- Track for a trolley's plain steel wheels along the end section of a bridge girder.
- Wheels: 240 mm diameter, 60 mm wide, centred 530 mm from the girder's middle; up to 32 kN each at 0.17 m/s.
- It lies on a box chord reaching from 486 to 626 mm from the girder's middle, with 20 mm corner radii.
- On one side of the girder, 40 mm high pads that hold a rack stand on the chord against the track's outer face, 550 mm from the middle.
- End stops, 25 mm thick, are welded on top. From the section's splice, the farthest ends at 5,293 mm.
- At the splice the track meets the next length, to be welded flush.
- Abrasive grain dust.
- 48 a year.

A 40 × 50 mm flat bar does this, with its end at the splice bevelled for the weld. At 40 mm wide and centred on the wheel it covers 510 to 550 mm, so it rests wholly on the flat of the chord, which starts at 506 mm, and its outer face meets the rack pads. The wheel overlaps it by 10 mm a side.

Contact pressure is 0.418 × √(32,000 × 210,000 / (40 × 120)) = 495 MPa. The shear below the surface is about 0.3 of that, 150 MPa, against some 205 MPa at yield for S355, which also welds readily to the chord.

The 50 mm height stands 10 mm above the pads. The bar is sawn to 5,300 mm, which takes the farthest stop with 7 mm to spare. It needs no holes.

A square end would butt tight against the next length and leave no groove for the weld at the splice. So that end has a bevel from the top down the full 50 mm, 30° from upright, which takes 29 mm off the top edge and leaves the underside at 5,300 mm. The next length's designer is asked for the same bevel, so that the two make a 60° groove down to the chord. The other end stays square, to carry the farthest stop.

CAD program (build123d, mm):

```python
"""End runway. It runs along z from its end at the splice, centred on its own section: width along x, height along y."""

from collections import namedtuple
from build123d import *

Section = namedtuple("Section", "w h wall r", defaults=(0, 0))
END_BAY = 5800
RUNWAY = Section(40, 50)
RUNWAY_START = 500
SPLICE_BEVEL = 29  # off the top edge: 30 degrees from upright over the full height


def holes(d, points):
    """Through holes along z in the open part."""
    with Locations(*points):
        Hole(d / 2)


section = RUNWAY
length = END_BAY - RUNWAY_START
drilled = ()

with BuildPart() as piece:
    with BuildSketch():
        if section.wall:
            RectangleRounded(section.w, section.h, section.r)
            RectangleRounded(section.w - 2 * section.wall, section.h - 2 * section.wall, section.r - section.wall, mode=Mode.SUBTRACT)
        else:
            Rectangle(section.w, section.h)
    extrude(amount=length)
    with BuildSketch(Plane.YZ):  # half the groove for the weld to the next length
        Polygon((-section.h / 2, 0), (section.h / 2, 0), (section.h / 2, SPLICE_BEVEL), align=None)
    extrude(amount=section.w, both=True, mode=Mode.SUBTRACT)
    for d, place in drilled:
        holes(d, [place])

result = piece.part
```
